The brush unit hangs on two arms that pivot at the machine's side plates. While their clamps are slack, an adjusting screw must carry it. Your part holds that screw.

Datum is the arm's pivot. The M6 screw stands upright, 50 mm behind the pivot and 27 mm off the plate, and presses down on the arm's tail. The tail's top edge rises to 19 mm above the pivot. The part is fixed to the plate by two M5 screws that come through from the far side, 32 mm above the pivot and 9 mm in front of and behind the adjusting screw.

The unit weighs about 8.5 kg and sits 300 mm ahead of the pivot. If one side carries it all, the tail pushes up with 500 N. Outdoors; 24 a year.

This is a short bracket: 500 N at 27 mm from the plate is 13.5 Nm. A solid block of flat bar takes it without welding or bending. I saw it from 6061-T6, 30 mm long, 16 mm high and 36 mm out from the plate. At the plate the bending stress is 13.5 Nm / 1,280 mm³ = 11 MPa.

The fixing screws work harder. The block tips about its top edge, 8 mm above them, so they share 1,690 N. I therefore tap the M5 holes 14 mm deep.

The adjusting screw has an M6 thread through the whole 16 mm of height, which guides it well and leaves a flat top for a lock nut. The underside is 24 mm above the pivot, 5 mm clear of the tail at its highest. The block is tumbled and anodised.

The part in CadQuery (millimetres):

```python
"""Stop block.

The origin is the middle of the face that lies on the plate, 50 mm behind the arm's pivot and 32 mm above it.
z points away from the plate, and y is upright.
"""

from math import radians, tan
import cadquery as cq

PITCH = {3: 0.5, 4: 0.7, 5: 0.8, 6: 1, 8: 1.25}  # ISO 261 coarse
ARM_T = 6
ARM_OFF = 24
STOP_W = 30
STOP_H = 16
STOP_OUT = 36
STOP_HOLE = 9
STOP_THREAD = 14
STOP_OFF = ARM_OFF + ARM_T / 2


def drilled(depth, d):
    """How deep a blind thread is drilled."""
    return depth + 3 * PITCH[d]


def tapped(d, depth):
    """A blind tapped hole, up from z = 0, to be taken out of a piece."""
    core = round(d - PITCH[d], 1) / 2
    end = drilled(depth, d)
    return (
        cq.Workplane("XZ")
        .polyline([(0, 0), (d / 2, 0), (d / 2, depth), (core, depth), (core, end), (0, end + core * tan(radians(31)))])
        .close()
        .revolve(360, (0, 0, 0), (0, 1, 0))
    )


def make_stop_block():  # stands out from the side plate, over the arm's tail
    part = cq.Workplane("XY").box(STOP_W, STOP_H, STOP_OUT, centered=(True, True, False))
    for x in (-STOP_HOLE, STOP_HOLE):
        part = part.cut(tapped(5, STOP_THREAD).translate((x, 0, 0)))
    cross_hole = cq.Workplane("XZ").center(0, STOP_OFF).circle(6 / 2).extrude(STOP_H, both=True)
    return part.cut(cross_hole)


result = make_stop_block()
```
